- The travelling body of a tool changer arm: it slides and swings on a 150 mm column, and carries a second arm that reaches out square to it.
- Datum: the column's axis and the middle of the first bush. The reach runs along y.
- Two column bushes, 162 mm outside and 50 mm long, at 0 and 222 mm.
- A cam pin in a round cap with a 50 mm spigot drives the body with 3.6 kN, at 123 mm and -126° from x. The cap seats at 102 mm radius.
- Guide rod: x 150, at 15 mm, in a bush 55 mm outside and 70 mm long. It brings in up to 200 N m.
- Reach rod: x 150, at 105 mm, on a 32 mm piston with 120 mm stroke at 50 bar.
- Also carries switches, an oil distributor and a flap roller.
- Chips and coolant; 150 a year.

Column bushes, cam pin and both reach rods must hold their places to each other, so one body carries them all. Its hollow shape and 150 a year suit sand-cast grey iron.

The mould parts on the plane through the column's axis, square to the reach, with 1° of draft outside and 2° in the open pockets. Cores leave the column bore, both rod bores and a pocket between the rods. The main machined faces have 3 to 4 mm of stock.

The tube is 196 mm outside and 156 mm inside as cast. Only the ends are bored to 162 mm for the bushes.

The reach cylinder is bored straight into the iron, which saves a barrel and its mounting. The pocket leaves 10 mm beside it: 5 × 16 / 10 = 8 MPa of hoop stress.

Between tube and rods, pockets from both sides leave an I-section with flanges 12 to 15.5 mm thick. That saves weight where the web adds little to bending stiffness.

The part in FreeCAD (millimetres):

```python
"""Sleeve. z runs along the column, and the middle of the first bush, from which the brief counts, is at z 425."""

import FreeCAD as App
import Part
from FreeCAD import Vector
from math import cos, radians, sin, tan

PIN_ANGLE = 18
BRACKET_ANGLE = 144
REACH = 120
PIN_Z = 548
DRAFT, STOCK = 1, 4
POINT = tan(radians(31))  # a drill's point is this many radii long
PITCH = {4: 0.7, 5: 0.8, 6: 1, 8: 1.25, 10: 1.5, 12: 1.75, 16: 2}
COLUMN_D = 150
SWITCH_AHEAD = 1.5
BORE = 32
PISTON_L = 33
PISTON_END = 5
CARTRIDGE_NOSE, COLLAR_D, COLLAR_T, RETAINER_T = 16, 40, 5, 8
SLEEVE_D, SLEEVE_Z, SLEEVE_END = 196, 390, 682
SLEEVE_CORE_D, BUSH_D, BUSH_L, BUSH_FEED = 156, 162, 50, 35
RING_IN = 10
BOSS_D, BOSS_R = 96, 102
PIN_CAP_SPIGOT_D, PIN_CAP_SCREW_R, NIPPLE_ANGLE = 50, 35, -45
FRONT, BRACKET_Z, BRACKET_END = 103, 392, 576
REAR, WALL_REAR, BRACKET_X, SLAB_X, BRACKET_WALL, POCKET_FLOOR = -106, -80, 192, 110, 14, 42
REACH_REAR, REACH_BOSS_Z = -118, 486  # the boss behind the reach cylinder
LEDGE_X, LEDGE_Z, LEDGE_END = -74, 400, 628
PAD_X, PAD_Y, PAD_Z, PAD_HOLES_Z = -106, (-26, 10), 497, (558, 572, 637, 651)
STEPS = ((-93, 63, 590, 657), (-85, 72, SLEEVE_Z + 4, 428))  # two small pads: x, y, from, to
EYE_BOSS, EYE_BOSS_D = (14, -136, 590), 34
OIL_PAD_Y, OIL_PAD_RIM, OIL_PORTS = -99, 11, ((-50, SLEEVE_Z + RING_IN + BUSH_FEED), (-32, 456))  # to the near bush, and to the cam slot
DISTRIBUTOR_ANGLE, DISTRIBUTOR_R, DISTRIBUTOR_L, OUTLET_PITCH, OUTLET_X = 0, 96, 80, 22, -4
DISTRIBUTOR_Z = SLEEVE_END - RING_IN - BUSH_FEED - OUTLET_X  # an outlet in its foot feeds the far bush
FLAP_X = -62
FLAP_Y = 89
FLAP_Z = 502
FLAP_L = 106
AXLE_D = 12
AXLE_L = 140
FLAP_POCKET_X, FLAP_POCKET_Y = -44, 73
FLAP_PAD_AT = (-52, FRONT, 616)
DOG_AT = (-60, FRONT, 436)
BUTTON_AT = (-71, 91, 414)
RODS_X, GUIDE_Z, REACH_Z = 150, 440, 530
SIDE_POCKET = (120, 475, 504, 64)  # floor, from, to, half width
GUIDE_D, GUIDE_BUSH_D, GUIDE_BUSH_L, GUIDE_WIPER_T, GUIDE_CORE_D, REACH_CORE_D = 45, 55, 70, 8, 49, 26
GUIDE_TAIL, GUIDE_EDGE, GUIDE_CAP_D, GUIDE_CAP_T, GUIDE_VENT_Y = -100, 1, 52, 4, -75
RETAINER_SEAT_D = 66.4
RETAINER_SCREW_R = 26
REACH_CUSHION = 12
FEED_W = 5
REACH_TOP = FRONT - RETAINER_T - COLLAR_T - CARTRIDGE_NOSE - FEED_W - REACH_CUSHION  # the faces on which its piston stops
REACH_BOTTOM = REACH_TOP - REACH - PISTON_L + 2 * PISTON_END
REACH_PORT_Y = (REACH_BOTTOM - REACH_CUSHION - FEED_W / 2, REACH_TOP + REACH_CUSHION + FEED_W / 2)
SWITCH_PAD_X = 100
SWITCH_PAD_Z = 584
SLIDE_SWITCH_Z = (596, 614)
REACH_SWITCH_Y = (GUIDE_TAIL + GUIDE_EDGE + SWITCH_AHEAD, GUIDE_TAIL + GUIDE_EDGE + REACH - SWITCH_AHEAD)
BOX_AT = (BRACKET_X, -5, 556)
CLAMP_AT = (BRACKET_X, -45, 412)


def polar(r, angle):
    return r * cos(radians(angle)), r * sin(radians(angle))


def facing(at, way):
    return App.Placement(Vector(*at), App.Rotation(Vector(0, 0, 1), way))


def radial(angle, r, z):
    """z points away from the axis, x along it."""
    along, out = Vector(0, 0, 1), Vector(*polar(1, angle), 0)
    return App.Placement(Vector(*polar(r, angle), z), App.Rotation(along, out.cross(along), out, "ZXY"))


def ring_of(r, angles, z, way):
    return [facing((*polar(r, a), z), way) for a in angles]


PX, NX, PY, NY = Vector(1, 0, 0), Vector(-1, 0, 0), Vector(0, 1, 0), Vector(0, -1, 0)
PZ, NZ = Vector(0, 0, 1), Vector(0, 0, -1)
PIN_AXIS = radial(PIN_ANGLE - BRACKET_ANGLE, 0, PIN_Z)
DISTRIBUTOR_SEAT = radial(DISTRIBUTOR_ANGLE - BRACKET_ANGLE, DISTRIBUTOR_R, DISTRIBUTOR_Z)
REACH_AXIS, GUIDE_AXIS = (facing((RODS_X, 0, z), PY) for z in (REACH_Z, GUIDE_Z))


def turned(corners):
    """A solid of revolution about z, from its (radius, z) corners."""
    points = [Vector(r, 0, z) for r, z in dict.fromkeys(corners)]
    return Part.Face(Part.makePolygon(points + points[:1])).revolve(Vector(0, 0, 0), PZ, 360)


def holes(at, d, depth, pitch=0, through=False, seat=None, sink=0):
    """Cutters for a pattern of like holes. Each place is a mouth, with z out of the metal.

    seat is a counterbore's diameter and depth, sink a countersink's diameter.
    """
    r = d / 2
    core = round((d - pitch) * 10 + 0.01) / 20 if pitch else r
    drilled = depth + round(3 * pitch)
    mouth = sink or d
    top = [(seat[0] / 2, 0), (seat[0] / 2, -seat[1]), (r, -seat[1])] if seat else [(mouth / 2, 0), (r, r - mouth / 2)]
    floor = [(0, -depth)] if through else [(core, -depth), (core, -drilled), (0, -drilled - POINT * core)]
    cutter = turned([(0, 0), *top, (r, -depth), *floor])
    return [cutter.transformed(place.toMatrix()) for place in at]


def tapped(at, m, depth, pitch=None, **more):
    return holes(at, m, depth, pitch or PITCH[m], **more)


def oblong(x0, x1, y0, y1, radius, first=None, z=0, inset=0):
    """A rounded rectangle at height z; its corner at x0, y0 can have its own radius."""
    own = first or radius
    corners = [(x0 + own, y0 + own, own, 180), (x1 - radius, y0 + radius, radius, 270),
               (x1 - radius, y1 - radius, radius, 0), (x0 + radius, y1 - radius, radius, 90)]
    arcs = [Part.makeCircle(r - inset, Vector(x, y, z), PZ, a, a + 90) for x, y, r, a in corners]
    edges = []
    for arc, following in zip(arcs, arcs[1:] + arcs[:1]):
        side = Part.LineSegment(arc.Vertexes[-1].Point, following.Vertexes[0].Point)
        edges += [arc, side.toShape()]
    return Part.Wire(edges)


def drawn(outline, parting, ahead, behind=0, draft=DRAFT):
    """The outline drawn out of the parting plane, with draft both ways."""
    sections = [oblong(*outline, z=z, inset=abs(z) * tan(radians(draft))) for z in sorted({-behind, 0, ahead})]
    return Part.makeLoft(sections, True, True).transformed(parting.toMatrix())


def prism(outline, z0, z1, at):
    return Part.Face(oblong(*outline, z=z0)).extrude(Vector(0, 0, z1 - z0)).transformed(at.toMatrix())


def round_bar(d, z0, z1, at=App.Placement()):
    return Part.makeCylinder(d / 2, abs(z1 - z0), Vector(0, 0, min(z0, z1))).transformed(at.toMatrix())


def seat(d, mouth, floor, at, lead=1):
    """A bore from its mouth down to its floor, with a lead-in."""
    way = 1 if floor > mouth else -1
    corners = [(0, mouth), (d / 2 + lead, mouth), (d / 2, mouth + way * lead), (d / 2, floor), (0, floor)]
    return turned(corners).transformed(at.toMatrix())


def block(x, y, z):
    return Part.makeBox(x[1] - x[0], y[1] - y[0], z[1] - z[0], Vector(x[0], y[0], z[0]))


def joined(body, pad, radius):
    """The body with a pad on it, and a fillet where they meet."""
    whole = body.fuse(pad)
    before = Part.Compound(body.Edges + pad.Edges)
    meeting = [e for e in whole.Edges
               if Part.Vertex(e.valueAt(sum(e.ParameterRange) / 2)).distToShape(before)[0] > 0.01]
    return whole.makeFillet(radius, meeting)


SPLIT = App.Placement(Vector(0, 0, 0), App.Rotation(PX, 90))  # outlines on it are (x, z); ahead is the rear
RETAINER_ANGLES = (45, 135, 225, 315)
GUIDE_SEAT_Y = FRONT - GUIDE_WIPER_T - GUIDE_BUSH_L
FLAP_PAD_SCREW_X, DOG_SCREW_Z, BOX_SCREW_Y = 9, (-12, 12), (-48, 48)
REACH_PORTS = [facing((BRACKET_X, y, REACH_Z), PX) for y in REACH_PORT_Y]
REACH_SWITCHES = [facing((BRACKET_X, y, GUIDE_Z), PX) for y in REACH_SWITCH_Y]
SLIDE_SWITCHES = [facing((SWITCH_PAD_X, 0, z), PX) for z in SLIDE_SWITCH_Z]
GUIDE_OIL = [facing((BRACKET_X, GUIDE_SEAT_Y + GUIDE_BUSH_L / 2, GUIDE_Z), PX)]
SLEEVE_OIL = [facing((x, OIL_PAD_Y, z), NY) for x, z in OIL_PORTS]
BUTTON = [facing((LEDGE_X, *BUTTON_AT[1:]), NX)]
AXLE_HOLE = holes([facing((FLAP_X, FLAP_Y, LEDGE_END), PZ)], AXLE_D, AXLE_L - 1)  # flap roller's axle
SLEEVE_HOLES = [
    tapped(REACH_PORTS, 10, 11, 1),
    tapped(REACH_SWITCHES, 8, BRACKET_X - RODS_X - GUIDE_D / 2, 1, through=True),
    tapped(SLIDE_SWITCHES, 8, SWITCH_PAD_X - COLUMN_D / 2, 1, through=True),
    tapped(GUIDE_OIL, 8, 8, 1),
    tapped(SLEEVE_OIL, 8, 8, 1),
    tapped(BUTTON, 8, 18, seat=(21, BUTTON_AT[0] - LEDGE_X)),
    # reach passages
    holes(REACH_PORTS, 4, BRACKET_X - RODS_X - BORE / 2 + 1),
    # guide oil passage
    holes(GUIDE_OIL, 4, BRACKET_X - RODS_X - GUIDE_BUSH_D / 2 + 1),
    # sleeve oil passages
    holes(SLEEVE_OIL, 4, 38),
    # far bush's oil passage
    holes([DISTRIBUTOR_SEAT * facing((OUTLET_X, 0, 0), PZ)], 3, DISTRIBUTOR_R - BUSH_D / 2 + 1),
    # grease way to the cam slot
    holes([PIN_AXIS * at for at in ring_of(PIN_CAP_SCREW_R, (NIPPLE_ANGLE,), BOSS_R, PZ)], 4, 30),
    # guide's vent
    holes([facing((BRACKET_X, GUIDE_VENT_Y, GUIDE_Z), PX)], 3, BRACKET_X - RODS_X - GUIDE_CORE_D / 2 + 1),
    # junction box
    tapped([facing((BRACKET_X, BOX_AT[1] + y, BOX_AT[2]), PX) for y in BOX_SCREW_Y], 4, 12),
    # hose clamp
    tapped([facing(CLAMP_AT, PX)], 6, 14),
    # retainer
    tapped([REACH_AXIS * at for at in ring_of(RETAINER_SCREW_R, RETAINER_ANGLES, FRONT - RETAINER_T, PZ)], 5, 14),
    # end cover
    tapped([REACH_AXIS * at for at in ring_of(RETAINER_SCREW_R, RETAINER_ANGLES, REACH_REAR + RETAINER_T, NZ)], 5, 14),
    # flap pad
    tapped([facing((FLAP_PAD_AT[0] + FLAP_PAD_SCREW_X, FRONT, FLAP_PAD_AT[2] + 1), PY)], 8, 12),
    # trip dog
    tapped([facing((DOG_AT[0], FRONT, DOG_AT[2] + z), PY) for z in DOG_SCREW_Z], 4, 9),
    # lifting eye
    tapped([facing(EYE_BOSS, NY)], 12, 22, sink=13),
    # cam strip
    tapped([facing((PAD_X, 0, z), NX) for z in PAD_HOLES_Z], 6, 10, sink=6.8),
    # pin cap
    tapped([PIN_AXIS * at for at in ring_of(PIN_CAP_SCREW_R, (0, 90, 180, 270), BOSS_R, PZ)], 6, 15),
    # distributor
    tapped([DISTRIBUTOR_SEAT * facing((OUTLET_X + x, 0, 0), PZ) for x in (-OUTLET_PITCH / 2, OUTLET_PITCH / 2)], 5, 9)]


def oil_pad(rim=OIL_PAD_RIM):
    (x0, z0), (x1, z1) = OIL_PORTS
    return x0 - rim, x1 + rim, z0 - rim, z1 + rim, 8


def rear_boss(x0=SLAB_X, z0=REACH_BOSS_Z):
    """What stands out behind the bracket for the two rods."""
    return x0, BRACKET_X + STOCK, z0, BRACKET_END, 8, 30


def bracket():
    """The bracket with its rear bosses, and a pocket in front and behind."""
    x1 = BRACKET_X + STOCK
    body = drawn((0, x1, BRACKET_Z, BRACKET_END, 8), SPLIT, 3 - REACH_REAR, FRONT + 3)
    guide_boss = drawn(rear_boss(SLAB_X + 6, BRACKET_Z), SPLIT, -REAR)
    reach_boss = drawn(rear_boss(), SPLIT, 10 - REACH_REAR)
    # clear the wall beside the bosses, then the end of the guide's boss
    beside = block((-5, RODS_X), (REACH_REAR - 5, WALL_REAR), (BRACKET_Z - 5, BRACKET_END + 5))
    body = body.cut(beside.cut(guide_boss).cut(reach_boss))
    below = block((RODS_X, x1 + 5), (REACH_REAR - 5, REAR), (BRACKET_Z - 5, REACH_Z))
    body = body.cut(below.cut(reach_boss)).removeSplitter()
    for y, depth in ((FRONT + 3, (FRONT + 3 - POCKET_FLOOR, 0)), (WALL_REAR, (0, -WALL_REAR - POCKET_FLOOR))):
        shift = -1 if y < 0 else 0
        mouth = (44 + shift, SLAB_X + 1 + shift, BRACKET_Z + BRACKET_WALL, BRACKET_END - BRACKET_WALL, 10)  # I-section
        body = body.cut(drawn(mouth, App.Placement(Vector(0, y, 0), SPLIT.Rotation), *depth, draft=2))
    return body


def sleeve_skin():
    """The outside as cast, with stock on the faces that are machined."""
    z0, z1 = SLEEVE_Z - STOCK, SLEEVE_END + STOCK
    tube = round_bar(SLEEVE_D, z0 - 10, z1 + 10)
    pads = [drawn((PAD_X - 3, 0, PAD_Z, z1, 5), SPLIT, -PAD_Y[0], PAD_Y[1]),
            drawn(oil_pad(), SPLIT, 3 - OIL_PAD_Y),
            *[drawn((x, 0, start, end, 4), SPLIT, 0, y) for x, y, start, end in STEPS],
            drawn((0, SWITCH_PAD_X + 3, BRACKET_END - 10, SLIDE_SWITCH_Z[1] + 14, 4), SPLIT, 12, 12)]
    eye_r, eye_l = EYE_BOSS_D / 2 + 2, -EYE_BOSS[1]
    eye_boss = Part.makeCone(eye_r, eye_r - eye_l * tan(radians(DRAFT)), eye_l, Vector(EYE_BOSS[0], 0, EYE_BOSS[2]), NY)
    skin = joined(tube, eye_boss, 5)
    for pad in pads:
        skin = joined(skin, pad, 2)
    pin_boss = Part.makeLoft([Part.Wire(Part.makeCircle(142 / 2, Vector(0, 15, 55))),
                              Part.Wire(Part.makeCircle((BOSS_D - 3) / 2, Vector(0, -1, BOSS_R + 3)))], True)
    skin = skin.fuse(pin_boss.transformed(PIN_AXIS.toMatrix()))
    skin = skin.fuse(bracket())
    # round the floors of the bracket's pockets
    floors = [e for e in skin.Edges
              if all(v.X > 0 and abs(abs(v.Y) - POCKET_FLOOR) < 0.01 for v in e.Vertexes)]
    skin = skin.makeFillet(3, floors)
    return skin.fuse(drawn((LEDGE_X, 30, LEDGE_Z, LEDGE_END, 5), SPLIT, 0, FRONT + 3))


def sleeve_cores():
    """Rooms that the cores leave: the sleeve's bore, a pocket between the rods, the guide's bore and the reach cylinder's."""
    return [round_bar(SLEEVE_CORE_D, SLEEVE_Z - STOCK, SLEEVE_END + STOCK),
            drawn((SIDE_POCKET[0], BRACKET_X + STOCK + 10, *SIDE_POCKET[1:3], 8), SPLIT, SIDE_POCKET[3], SIDE_POCKET[3]),
            round_bar(GUIDE_CORE_D, REAR, FRONT + 3, GUIDE_AXIS), round_bar(REACH_CORE_D, REACH_REAR - 3, FRONT + 3, REACH_AXIS)]


def flap_pocket():
    return LEDGE_X - 20, FLAP_POCKET_X, FLAP_Z, FLAP_Z + FLAP_L, 6


def distributor_flat():
    return -DISTRIBUTOR_L / 2 - 4, DISTRIBUTOR_L, -10, 10, 5


part = sleeve_skin()
for core in sleeve_cores():
    part = part.cut(core)
part = part.common(block((PAD_X - 20, BRACKET_X), (EYE_BOSS[1], FRONT), (SLEEVE_Z, SLEEVE_END)))
faced = [block((SLAB_X - 5, BRACKET_X), (REACH_REAR - 5, REACH_REAR), (SLEEVE_Z, BRACKET_END)),
         block((PAD_X - 5, PAD_X), (-35, 20), (PAD_Z - 1, SLEEVE_END)),
         prism(oil_pad(OIL_PAD_RIM + 1), -OIL_PAD_Y, 5 - OIL_PAD_Y, SPLIT),
         block((SWITCH_PAD_X, SWITCH_PAD_X + 5), (-15, 15), (SWITCH_PAD_Z, SLIDE_SWITCH_Z[1] + 16)),
         round_bar(BOSS_D + 8, BOSS_R, BOSS_R + 5, PIN_AXIS),
         prism(distributor_flat(), 0, 20, DISTRIBUTOR_SEAT),
         prism(flap_pocket(), -FRONT, -FLAP_POCKET_Y, SPLIT)]
for face in faced:
    part = part.cut(face)
REACH_MOUTH, REACH_FOOT = FRONT - RETAINER_T - COLLAR_T, REACH_REAR + RETAINER_T
bores = [seat(BUSH_D, SLEEVE_Z, SLEEVE_Z + RING_IN + BUSH_L, App.Placement()), seat(BUSH_D, SLEEVE_END, SLEEVE_END - RING_IN - BUSH_L, App.Placement()),
         seat(PIN_CAP_SPIGOT_D, BOSS_R, 60, PIN_AXIS), seat(GUIDE_BUSH_D, FRONT, GUIDE_SEAT_Y, GUIDE_AXIS),
         seat(RETAINER_SEAT_D, FRONT, FRONT - RETAINER_T, REACH_AXIS, 0.5), seat(RETAINER_SEAT_D, REACH_REAR, REACH_FOOT, REACH_AXIS, 0.5),
         seat(COLLAR_D, FRONT - RETAINER_T, REACH_MOUTH, REACH_AXIS, 0), seat(GUIDE_CAP_D, REAR, REAR + GUIDE_CAP_T, GUIDE_AXIS, 0.5),
         seat(BORE, REACH_MOUTH, REACH_FOOT, REACH_AXIS), seat(BORE, REACH_FOOT, REACH_FOOT + 1, REACH_AXIS)]  # the last is the lead-in at the rear
for bore in bores:
    part = part.cut(bore)
for pattern in [*SLEEVE_HOLES, AXLE_HOLE]:
    for cutter in pattern:
        part = part.cut(cutter)

result = part
Part.show(result)
```
